One of the guide wheels on a router's vertical slide needs a spacer that has a second job: as the slide nears either end of its stroke, the spacer's side must press a limit switch.

Measure from the slide's back face, along the wheel's M5 axle. The wheel has two 625 bearings, whose middle lies at 28.5 mm. The nearer one, with an 8.5 mm inner ring, begins at 23 mm. Only that ring may be touched. The axle screw clamps the stack, and the wheel brings up to 50 N sideways.

The switches pass alongside at up to 25 mm/s. Their rollers are 3.2 mm wide and centred 11 mm from the slide. A switch's top is 13.75 mm from the axle's centre. Its roller stands 8.4 mm out when free, trips at 7 mm and bottoms at 6.5 mm. The approach is from the side, never head on. We use 300 a year.

The roller has to be pressed to between 7 and 6.5 mm. Aiming for the middle, 6.75 mm, gives a radius of 13.75 - 6.75 = 7 mm, so the spacer is 14 mm across. That leaves 0.25 mm either way. A 10 mm spacer would pass without touching the roller at all.

Being round, it needs no setting: whichever way it turns on its axle, the switch meets the same radius, and the curve leads the roller on gently.

It is turned from 6061-T6, 23 mm long with a 5.1 mm bore for the axle. The full diameter runs for 22 mm, well past the roller's track. Over the last millimetre it tapers to an 8 mm nose, which bears on the 8.5 mm inner ring and clears the outer one.

The wheel's 50 N, acting at the middle of its two bearings, bends the spacer with only a few MPa.

The model, in OpenSCAD:

```openscad
// Z cam spacer.

$fn = 96;

SPACER_BORE = 5.1;
NOSE_D = 8;
NOSE_L = 1;
Z_SPACER = 23;
Z_CAM_D = 14;

// A solid of revolution about z from [radius, height] corners.
module turned(section) {
    rotate_extrude()
        polygon(section);
}

length = Z_SPACER;
d = Z_CAM_D;

turned([
    [SPACER_BORE / 2, 0],
    [d / 2, 0],
    [d / 2, length - NOSE_L],
    [NOSE_D / 2, length],
    [SPACER_BORE / 2, length]
]);
```
